This is the straight link between shoulder and elbow of a table-top robot arm.

- At each end stands an end fitting with a spigot 79.92 mm in diameter and 30 mm long, behind a collar 86 mm across. The collars' faces are 274.3 mm apart, and both fittings share one axis.
- The outside should run flush from collar to collar, since a cable is strapped along it.
- Four wires, up to 2.4 mm thick, pass through the middle.
- The joints drive it with up to 150 N m, but a braked joint that is forced from outside may hold up to 245 N m before it slips. The link must bear that, as bending or as twist.
- Stiffness: under 50 N m of bending, its ends may turn by at most 0.5 mrad to each other.
- It should be light, as the shoulder lifts it.
- 1,500 a year, in a workshop with splashes and dust.

Stiffness rules here, not strength, so the material belongs as far out as the collars allow. That makes it a tube of 86 mm. Drawn 6061-T6 tube starts close to that shape, and 1,500 a year are easy turning work.

Each end is bored to 80 mm, 31 mm deep, with a lead-in. That leaves 0.04 mm all round the spigot for adhesive, and 1 mm beyond its tip. In torsion the bond carries 245 N m / 40 mm / 7,540 mm² = 0.8 MPa, so no screws or welds are needed to weaken the wall.

Between the seats the bore stays at 79.4 mm, a wall of 3.3 mm; at the seats it is 3.0 mm. There 245 N m gives 15.6 MPa in bending. Over the whole length 50 N m turns the ends by 0.27 mrad, about half of what is allowed. The tube weighs about 0.62 kg.

The part in CadQuery (millimetres):

```python
"""Upper arm tube."""

import cadquery as cq

SHOULDER_OFFSET = 135.85
UPPER_ARM = 425
LEAD_IN = 0.5


class Large:
    out = 68.5
    port = SHOULDER_OFFSET - out


LARGE = Large()
UPPER_D, UPPER_BORE, UPPER_SEAT, TUBE_FLANGE_T, TUBE_COLLAR = 86, 79.4, 80, 5, 3
SPIGOT = 30  # bonded length in the tubes
UPPER_START = LARGE.port + TUBE_FLANGE_T + TUBE_COLLAR
UPPER_L = UPPER_ARM - 2 * UPPER_START


def tube(d, bore, seat, length):
    deep = SPIGOT + 1
    return (
        cq.Workplane("XY")
        .circle(d / 2)
        .circle(bore / 2)
        .extrude(length)
        .faces(">Z")
        .workplane(origin=(0, 0, 0))
        .hole(seat, deep)
        .faces("<Z")
        .workplane(origin=(0, 0, 0))
        .hole(seat, deep)
        .faces("<Z or >Z")
        .edges(cq.selectors.RadiusNthSelector(0))
        .chamfer(LEAD_IN)
    )


result = tube(UPPER_D, UPPER_BORE, UPPER_SEAT, UPPER_L)
```
